Each rear wheel of a small six-wheeled vehicle is held on its axle by a clip outside the hub. Something must stop it from sliding inward; that is this part.

Take the outer face of the chassis rail as zero. The wheel's hub, 9 mm across, begins 24.1 mm out. The axle between them has a cross section, 4.8 mm over its arms, and turns at 73 rpm in a 5.3 mm hole in the rail, which is 7.8 mm high. At the rail's face that hole is counterbored to 6.2 mm. The tyre can push inward with about 10 N. The place is wet and gets no grease. Two axles with two ends each make four a year.

A loose tube does this job, since it need neither grip the axle nor carry torque. It is 23.8 mm long, which leaves 0.3 mm of end play between rail and hub. The 5.3 mm bore clears the axle by 0.5 mm, so the tube may turn with the wheel or stand still.

The outside is 7.4 mm. That keeps its end face within the rail's 7.8 mm height, and overlaps the counterbore by 0.6 mm all round. The contact is π/4 × (7.4² − 6.2²) = 13 mm², so 10 N gives 0.8 MPa. Sintered nylon is ample for that, runs wet, and needs no machining here.

The model, in build123d:

```python
"""Axle sleeve.

z = 0 is its end at the rail, and z points out along the axle. RAIL_X (the rail's middle) and REAR_WHEEL_X (the hub's inner end)
count from the vehicle's centreline, which lies 27.9 mm inside the rail's outer face.
"""

from build123d import *

X, Y, Z = Vector(1, 0, 0), Vector(0, 1, 0), Vector(0, 0, 1)
CUT = Mode.SUBTRACT
BEAM = 7.8
HALF = BEAM / 2
BEARING_HOLE = 5.1
BUSH_D = 7.4
PLAY = 0.2
REAR_WHEEL_X = 52
RAIL_X = 24


def at(point, x=X, z=Z):
    """A place: its origin, and where the piece's x and z point."""
    return Location(Plane(origin=point, x_dir=x, z_dir=z))


def facing(point, way):
    """A place whose z points that way."""
    return at(point, Y if abs(way.X) > 0.9 else X - way * way.X, way)


def drum(d, start, way, length, mode=Mode.ADD):
    """A boss or hole from a point along a direction."""
    with Locations(facing(start, way)):
        Cylinder(d / 2, length, align=(Align.CENTER, Align.CENTER, Align.MIN), mode=mode)


SLEEVE_X = RAIL_X + HALF + PLAY

# A loose spacer, which keeps a rear wheel out against its clip
length = REAR_WHEEL_X - SLEEVE_X - PLAY / 2
with BuildPart() as part:
    drum(BUSH_D, (0, 0, 0), Z, length)
    drum(BEARING_HOLE + PLAY, (0, 0, 0), Z, length, CUT)

result = part.part
```
